- Inboard part of a drone's left aileron, left as seen from ahead. The outboard part carries the control horn and turns this one with it.
- Datum: hinge axis at the face where the two parts meet; inboard is positive.
- The outboard part ends there in an open hollow with 0.9 mm walls, 23 mm deep.
- The next wing rib's face is at 252 mm; keep at least 1 mm clear.
- Hinge: a fixed 2.95 mm carbon rod along the axis. Travel ±20°.
- Wing contour at the hinge line: 8.9 mm above and 8.8 mm below the axis at the datum, 10.6 and 9.2 mm at the inboard end. Its trailing edge lies 5 mm below the axis, 66 mm aft at the datum and 74 mm aft inboard.
- Load: about 0.4 N·m about the hinge at 150 km/h.
- Rain and sun; 60 a year.

The surface must be light, closed and stiff in twist. Sintered PA12 makes it hollow in one piece, with 0.9 mm walls and cross walls that divide it into three bays. At the joint the section encloses about 660 mm², so 0.4 N·m gives only 0.3 MPa of shear.

The nose is round about the hinge axis, with a radius that falls from 8.8 to 8.4 mm toward the joint. At the hinge line that stays inside the wing's contour at every angle, by 0.4 mm below and by 0.5 mm at the joint to 1.9 mm inboard above. The trailing edge is 1.8 mm thick.

At the outboard end a tongue of the same wedge shape reaches 8 mm into the other part's hollow. It is bonded there, and its shape passes the twist on.

A 3.25 mm bore runs through all the cross walls and turns freely on the rod. A second row of 4.5 mm holes lets the loose powder out. These holes also pierce the inboard end and the tongue, where rain would get in and lie below them: once the powder is out, the 4.5 mm hole is filled at both ends with the adhesive that bonds the tongue, not with silicone, which would spoil that bond. Water can still creep in along the rod, through the 0.15 mm gap round it, so each bay also has a 2 mm drain through the underside, 10 mm ahead of the trailing edge. It sits near the bay's outboard end, which lies lower because the outer wing droops slightly. The inboard end stops 1.5 mm short of the rib.

The model, in build123d:

```python
"""Left aileron extension, left as seen from ahead.

The result lies with x inboard, y aft and z up from the hinge axis; the face where the two parts meet is at x = 30, not at the origin.
"""

import math
from build123d import *

SKIN = 1.1
BOND = 0.08  # half the bond line between an upper and a lower skin
GLUE = 0.15  # bond line between a skin and what it lies on
LIP = SKIN + BOND  # the square land at a leading edge
TRAIL = 1.4  # half the thickness of a trailing edge; the adhesive that fills it is left out
PLATE = 3
UPPER, LOWER = 1, -1
ROOT_CHORD, TIP_CHORD, PANEL = 330, 210, 870
FOIL = {UPPER: (0.096, 0.34, 2, 1), LOWER: (0.032, 0.15, 3, 5)}  # height and place of the crest in chords, fullness of the nose, straightness of the rear
HINGE_SHARE, HINGE_Z = 0.75, 5  # the hinge line is square to the ribs
HINGE_Y = HINGE_SHARE * ROOT_CHORD
WING_RIBS = (231.5, 513.5, 800.5)  # the aileron's inner end, the servo, the aileron's outer end
FLAP_WALL = 0.9
FLAP_EDGE = 0.9
FLAP_PLAY = 0.4
FLAP_GAP = 1.5
DRAIN_D = 2
DRAIN_EDGE = 10  # from the trailing edge to a drain's middle
HINGE_ROD = 3
AILERON_SPLIT = -30  # two halves that fit the sintering chamber
ARM = 18
ARM_X = 13
BALL = 9
CHEEK = 2


def solve(miss, low, high):
    """Where miss passes through zero between low and high."""
    a, b = miss(low), miss(high)
    for _ in range(11):
        middle = (low + high) / 2
        m = miss(middle)
        low, a, high, b = (middle, m, high, b) if (m > 0) == (a > 0) else (low, a, middle, m)
    return low + (high - low) * a / (a - b)


def share(t):
    """The share of the chord at t, in short steps round the leading edge."""
    return t * t * (1 + t) / 2


def at_share(u):
    return solve(lambda t: share(t) - u, 0, 1)


def rise(u, top, end, crest, nose, rear):
    """Height of a skin over the chord line at the share u of the chord."""
    if u <= crest:
        return LIP + (top - LIP) * math.sqrt(1 - (1 - u / crest) ** nose)
    v = (u - crest) / (1 - crest)
    return top - (top - end) * v * v * (1 + rear) / (1 + rear * v)


def chord_at(x):
    return ROOT_CHORD + (TIP_CHORD - ROOT_CHORD) * x / PANEL


def wing_surface(x, t, half):
    """The outer panel: x from its root, z = 0 on the chord plane."""
    chord = chord_at(x)
    return Vector(x, HINGE_Y + chord * (share(t) - HINGE_SHARE), half * rise(share(t), FOIL[half][0] * chord, TRAIL, *FOIL[half][1:]))


def spread(first, last, count):
    return [first + (last - first) * k / count for k in range(count + 1)]


AILERON_LINK = Pos(WING_RIBS[1] + PLATE / 2, HINGE_Y, HINGE_Z)


def aileron_shape(x):
    """Nose radius, length behind the hinge and drop of the trailing edge, x from the servo rib."""
    x += AILERON_LINK.position.X
    top, bottom = (wing_surface(x, at_share(HINGE_SHARE), half).Z for half in (UPPER, LOWER))
    return min(top - HINGE_Z, HINGE_Z - bottom) - 0.4, (1 - HINGE_SHARE) * chord_at(x), HINGE_Z


def wedge(shape, x, wall=0):
    """A control surface's section, or the room in it."""
    nose, length, drop = shape(x)
    reach, edge = ((nose - wall - 0.6) / (nose - FLAP_EDGE), 0.6) if wall else (1, FLAP_EDGE)
    with BuildSketch(Plane.YZ.offset(x)) as section_:
        with BuildLine():
            ThreePointArc((0, nose - wall), (wall - nose, 0), (0, wall - nose))
            Polyline((0, wall - nose), (length * reach, -drop * reach - edge), (length * reach, -drop * reach + edge), (0, nose - wall))
        make_face()
    return section_.sketch


def flap(shape, first, last, bays, horn=True):
    """A hollow control surface with bulkheads; with horn, it has a notch for the middle hinge and a twin horn, without it a tongue at its last end."""
    with BuildPart() as surface:
        loft([wedge(shape, x) for x in (first, last)], ruled=True)
        for start, end, count in bays:
            walls = spread(start, end, count)
            for a, b in zip(walls, walls[1:]):
                loft([wedge(shape, x, FLAP_WALL) for x in (a + 0.6, b - 0.6)], ruled=True, mode=Mode.SUBTRACT)
        if horn:
            for x in (ARM_X - CHEEK, ARM_X + BALL):
                with BuildSketch(Plane.YZ.offset(x)):
                    with Locations((0, -ARM)):
                        Circle(3.5)
                    Polygon((-3.5, -ARM), (3, -ARM - 1.8), (16, -3), (0, -3), align=None)
                    with Locations((0, -ARM)):
                        Circle(1.1, mode=Mode.SUBTRACT)
                extrude(amount=CHEEK)
            with Locations((-PLATE / 2, -10, 0)):
                Box(PLATE + 2 * FLAP_PLAY, 32, 40, mode=Mode.SUBTRACT)
        else:
            loft([wedge(shape, x, FLAP_WALL + GLUE + 0.05) for x in (last - 0.5, last + 8)], ruled=True)
        with BuildSketch(Plane.YZ):
            Circle(HINGE_ROD / 2 + 0.125)
            with Locations((12, -shape(0)[2] / 5)):
                Circle(2.25)  # lets the powder out; adhesive then closes it at both ends
        extrude(amount=PANEL, both=True, mode=Mode.SUBTRACT)
    return surface.part


def flap_ends(ribs):
    return ribs[0] - ribs[1] + FLAP_GAP, ribs[2] - ribs[1] - PLATE - FLAP_GAP


def make_aileron_extension():
    first = flap_ends(WING_RIBS)[0]
    bays = (first + 2, AILERON_SPLIT - 2, 3)
    surface = flap(aileron_shape, first, AILERON_SPLIT - BOND, (bays,), horn=False)
    with BuildPart() as extension:
        add(surface)
        for wall in spread(*bays)[1:]:
            x = wall - 4  # a drain at each bay's outboard end, which lies lower
            _, length, drop = aileron_shape(x)
            y = length - DRAIN_EDGE
            with Locations((x, y, -drop * y / length)):  # from the middle of the hollow down
                Cylinder(DRAIN_D / 2, 10, align=(Align.CENTER, Align.CENTER, Align.MAX), mode=Mode.SUBTRACT)
    return extension.part


result = mirror(make_aileron_extension(), Plane.YZ)
```
